- Job: in a floor robot's stair sensor, keep the infrared lamp's light from reaching the receiver except by way of the floor.
- Datum: centre of the clear window's pocket, on its floor; x along the pocket, z up.
- Pocket: 25.6 × 6.1 mm at its mouth, 6.0 mm up, narrowing 1° a side; radii of 0.6 mm in its corners and round its floor. At its +x end a nick for a gate mark, 2.6 mm wide, reaches out to x = 13.3 from z = 4.9 up.
- A circuit board closes the pocket at z = 6.0 and must lie flat on the window's flange.
- Lamp and receiver hang under the board at x = ±9.4; their lenses in the window are centred on x = ±7.5.
- Load: none but being trapped. Dry dust outside, none inside.
- 180,000 a year, three in each robot.

The part must be opaque and must fill a small tapered pocket, so it is a black ABS injection moulding that needs no fastening. The black must be carbon black, as some black dyes let infrared through. It measures 25.4 × 5.9 mm with the pocket's own 1° taper, which leaves about 0.08 mm a side. Its lower edges are rounded by 0.6 mm to sit in the pocket's radius. At 5.95 mm high it stays 0.05 mm under the board and cannot hold it off its flange.

Lamp and receiver each get a chamber of 6.8 × 3.7 mm, open at the top. Two walls of 1.2 mm with a hollow between them part the chambers, so stray light has to pass both, and no thick block is left to sink. Each chamber's 1.1 mm floor has one opening, 4.4 × 3.2 mm, centred on the lens at ±7.5. Light leaves and enters only there. All hollows run along the mould's pull, so no side core is needed. The gate sits at the top of one end wall, where the pocket's nick leaves 0.6 mm for its mark.

The part in FreeCAD (millimetres):

```python
"""Drop mask. z = 0 is the floor under the robot; the brief's datum, the floor of the pocket, lies at z = 19.7."""

import math

import FreeCAD as App
import Part
from FreeCAD import Vector

SIDES = (1, -1)
RIM = 24.5
DROP_L = 28
DROP_W = 8.5
DROP_Z = 18.5
DROP_EYES = 7.5
DROP_FLANGE = 1.2
MASK_WALL = 1.1
DROP_COVE = 0.6


def rect(x0, x1, y0, y1, r, z):
    """A closed wire at height z: a rectangle with rounded corners."""
    up = Vector(0, 0, 1)
    return Part.Wire([
        Part.makeLine(Vector(x0 + r, y0, z), Vector(x1 - r, y0, z)),
        Part.makeCircle(r, Vector(x1 - r, y0 + r, z), up, 270, 360),
        Part.makeLine(Vector(x1, y0 + r, z), Vector(x1, y1 - r, z)),
        Part.makeCircle(r, Vector(x1 - r, y1 - r, z), up, 0, 90),
        Part.makeLine(Vector(x1 - r, y1, z), Vector(x0 + r, y1, z)),
        Part.makeCircle(r, Vector(x0 + r, y1 - r, z), up, 90, 180),
        Part.makeLine(Vector(x0, y1 - r, z), Vector(x0, y0 + r, z)),
        Part.makeCircle(r, Vector(x0 + r, y0 + r, z), up, 180, 270),
    ])


def prism(x0, x1, y0, y1, r, z0, z1, slope):
    """A rounded rectangle extruded from z0 to z1, narrowing on the way by the draft."""
    start = rect(x0, x1, y0, y1, r, z0)
    if not slope:
        return Part.Face(start).extrude(Vector(0, 0, z1 - z0))
    d = abs(z1 - z0) * math.tan(math.radians(slope))
    return Part.makeLoft([start, rect(x0 + d, x1 - d, y0 + d, y1 - d, r - d, z1)], True, True)


floor, top, length, width = DROP_Z + 1.2, RIM + DROP_FLANGE - 0.05, DROP_L - 2.6, DROP_W - 2.6
half, end = width / 2 - MASK_WALL, length / 2 - MASK_WALL

# black: lamp and receiver each have a chamber, which the board closes at the top and which opens below only toward its lens
mask = prism(-length / 2, length / 2, -width / 2, width / 2, DROP_COVE + 0.2, top, floor, 1)
mask = mask.makeFillet(DROP_COVE, [e for e in mask.Edges if abs(e.CenterOfMass.z - floor) < 1e-4])

chamber = prism(3.6 + 1.2, end, -half, half, 0.5, top, floor + MASK_WALL, 1)
pockets = [
    prism(-3.6, 3.6, -half, half, 0.5, top, floor + MASK_WALL, 1),
    chamber,
    chamber.mirror(Vector(0, 0, 0), Vector(1, 0, 0)),
]
for pocket in pockets:
    mask = mask.cut(pocket)

for s in SIDES:
    x = s * DROP_EYES
    mask = mask.cut(prism(x - 4.4 / 2, x + 4.4 / 2, -3.2 / 2, 3.2 / 2, 1.4, floor, floor + MASK_WALL + 0.1, 0))

result = mask
Part.show(result)
```
